In a foam generator a water turbine drives a fan directly at about 2,000 rpm and 6 N m, and the shaft between them is wetted by foam solution. From the front face of the fixed bearing neck, two plain PTFE bushes for a 20 mm journal end in flanges 3 mm ahead and 109 mm behind, and a 20 mm lip seal sits 25 to 32 mm behind. The rotor in front is 25 mm long, the fan's hub at the rear 40 mm; both are bored 16 mm, take 5 x 5 x 16 mm keys and are held by M12 lock nuts on 2.5 mm washers. A wall lies 60 mm ahead and a guard 186 mm behind. Forty a year.

Strength isn't the problem: at a key seat, where about 13 mm of core is left, 6 N m gives 6,000 / 431 = 14 MPa. Corrosion and the seal decide. Against corrosion I turn the shaft from stainless 304, and I grind the journal for the lip and the bushes. For the lip the bare steel is too soft: about 200 HV, where 45 HRC or about 450 HV is wanted, so dirt in the water would soon wear a groove. I therefore turn the journal to 19.88 mm and have it hard-chromed, 0.05 mm thick once it is ground to the drawn 19.98 mm. Both ends are masked in the bath, so that seats and threads keep their size.

The journal is 112.4 mm long and the bush flanges are 112 mm apart. The shoulders at its ends locate rotor and fan, and the 0.4 mm left over is end play, which the plastic needs when it warms.

Both ends step down to 16 mm, which gives shoulders 2 mm high. The seats are 21 and 36 mm long, 4 mm shorter than the rotor and the hub, so each nut clamps its wheel before it runs out of thread.

The journal's 0.5 mm chamfers start at 19 mm, but the lip needs a lead-in from about 18 mm and could be cut on them. A longer taper would eat into the fan's shoulder, so the shaft goes in rear end first with a plastic sleeve on the rear seat: bored 16 mm, flush with the journal, lapping over its chamfer and tapered to 17 mm at the nose. It comes off before the key and the fan go on. The sleeve is a fitting tool, so the model below is the shaft alone, with the journal at its size over the chrome.

The M12 ends are 24 mm long, enough for washer and lock nut. Overall the shaft is 217 mm long and clears wall and guard by more than 10 mm.

The part in CadQuery (millimetres):

```python
"""Turbine shaft. z points forward, from 20 mm behind the bearing neck's front face."""

import cadquery as cq

TURBINE_L = 60
TURBINE_DEEP = 40
NECK_L = 106
FAN_SHAFT = 20  # the journal, over 0.05 of hard chrome
FAN_SEAT = 16
PTFE_FLANGE = 3
ROTOR_L = 25
FAN_KEY, FAN_KEY_DEEP, END_PLAY = (5, 5, 16), 3, 0.2
FAN_HUB_L = 40


def turned(d, z0, z1, chamfer):
    """A cylinder from z0 up to z1, chamfered at both ends."""
    return (
        cq.Workplane("XY", origin=(0, 0, z0))
        .circle(d / 2)
        .extrude(z1 - z0)
        .faces("|Z")
        .edges()
        .chamfer(chamfer)
    )


def key_seats(key, floor, zs):
    return (
        cq.Workplane("YZ", origin=(floor, 0, 0))
        .pushPoints([(0, z) for z in zs])
        .slot2D(key[2], key[0], 90)
        .extrude(key[1])
    )


POCKET_FLOOR = TURBINE_L - TURBINE_DEEP
NECK_END = POCKET_FLOOR - NECK_L
ROTOR_AT, FAN_AT = POCKET_FLOOR + PTFE_FLANGE + END_PLAY, NECK_END - PTFE_FLANGE - END_PLAY
SHAFT_THREADS = [(ROTOR_AT + ROTOR_L - 4, ROTOR_AT + ROTOR_L + 20), (FAN_AT - FAN_HUB_L + 4, FAN_AT - FAN_HUB_L - 20)]
FAN_KEY_AT = (ROTOR_AT + 10, FAN_AT - FAN_HUB_L / 2)


def make_turbine_shaft():
    threads = turned(12, SHAFT_THREADS[1][1], SHAFT_THREADS[0][1], 1.2)
    seats = turned(FAN_SEAT - 0.02, SHAFT_THREADS[1][0], SHAFT_THREADS[0][0], 0.5)
    journal = turned(FAN_SHAFT - 0.02, FAN_AT, ROTOR_AT, 0.5)
    return (
        journal.union(seats)
        .union(threads)
        .cut(key_seats(FAN_KEY, FAN_SEAT / 2 - FAN_KEY_DEEP, FAN_KEY_AT))
    )


result = make_turbine_shaft()
```
